A 96-channel pipette sheds its tips by letting its piston plate travel further than pipetting needs. Four posts under that plate then push down four sprung pins.

With the pistons raised, heights over the carriage's underside are:
- Piston plate: underside at 90 mm, with a socket 6.1 mm across and 2 mm deep for each post. An M3 screw comes down through it, its tip at 86.
- Pin heads: top at 39 mm, 7 mm across, with a 2 mm hexagon socket.
- The plate moves down 20 mm without touching the pins, then 10 mm more to eject.
- On the way, the post enters a pocket 9 mm wide in the block, whose top is at 50.
- Worst load: the drive's 1,000 N peak, shared by four.
- Humid air; 2,000 a year.

The post's length sets when ejection starts, so that comes first. Its lower end must stand 20 mm above the pin's head, at 59 mm. Its top sits in the plate's socket at 92, which makes it 33 mm long.

A diameter of 6 mm fits the socket and leaves 1.5 mm a side in the pocket. Each post may get 250 N. Round its M3 thread 21 mm² of steel remain, so the stress there is 12 MPa. The lower face, 5.2 mm across inside its chamfer, bridges the hexagon in the pin's head and presses on the metal round it.

Stainless steel 303 stands the humid air and cuts easily. Bright bar already has the right diameter, so it is only cut to length, chamfered by 0.4 mm and tapped at the top. The socket only centres the post: with 0.1 mm of play over the 1.6 mm below the chamfer, its wall alone would let the lower end swing 1.9 mm, into the pocket's side. What keeps the post upright is the screw, which draws its top end, cut square, against the socket's floor. The push passes through that floor rather than through the screw.

The model, in build123d:

```python
"""Ejector post."""

import math
from build123d import *

UP = (0, 0, 1)
PITCH = {2: 0.4, 3: 0.5, 4: 0.7, 5: 0.8, 6: 1, 8: 1.25, 10: 1.5}
LEAD_IN = 0.4
STROKE = 20
CYLINDER_Z = 6
PISTON_PLATE_Z = 90
PIN_L = 30


def outline(points, plane=Plane.XY):
    """A sketch through corners (u, v) or (u, v, radius)."""
    with BuildSketch(plane) as shape:
        Polygon(*[p[:2] for p in points], align=None)
        for radius in sorted({p[2] for p in points if len(p) > 2 and p[2]}):
            corners = [Vector(*p[:2]) for p in points if len(p) > 2 and p[2] == radius]
            fillet([v for v in shape.vertices() if any((Vector(v) - c).length < 1e-4 for c in corners)], radius)
    return shape.sketch


def turned(profile):
    """A half section (r, z) or (r, z, radius), revolved about z."""
    with BuildPart(mode=Mode.PRIVATE) as part:
        revolve(outline(profile, Plane.XZ), Axis.Z)
    return part.part


def facing(points, out):
    """A place at each point, with its z along out."""
    return [Plane(p, z_dir=(out * math.copysign(1, p[0]), 0, 0) if isinstance(out, int) else out).location for p in points]


def holes(points, out, *steps, lead=0, point=False):
    """Stepped holes from the face at each point, inward against out: each step a diameter and the depth at which it ends."""
    profile, above = [(0, 0)], 0
    for d, depth in steps:
        profile += [(d / 2 + lead, 0), (d / 2, -lead)] if lead and not above else [(d / 2, -above)]
        profile.append((d / 2, -depth))
        above = depth
    tool = turned(profile + [(0, -above - point * d / 2 * math.tan(math.radians(20)))])
    with Locations(*facing(points, out)):
        add(tool, mode=Mode.SUBTRACT)


def tapped(points, out, m, engaged):
    """Blind threads, tapped past the screw's tip and drilled past the tap."""
    depth = engaged + 1.5 * PITCH[m] + 0.1
    holes(points, out, (m, depth), (round(m - PITCH[m] + 0.01, 1), depth + 2 * PITCH[m]), point=True)


def tube(bore, d, z0, z1, edge=0):
    ends = [(d / 2 - edge, z0), (d / 2, z0 + edge), (d / 2, z1 - edge), (d / 2 - edge, z1)] if edge else [(d / 2, z0), (d / 2, z1)]
    return turned([(bore / 2, z0), *ends, (bore / 2, z1)])


d = 6
bottom = CYLINDER_Z + PIN_L + 3 + STROKE

with BuildPart(mode=Mode.PRIVATE) as post:
    add(tube(0, d, bottom, PISTON_PLATE_Z + 2, LEAD_IN))
    tapped([(0, 0, PISTON_PLATE_Z + 2)], UP, 3, 6)

result = post.part
```
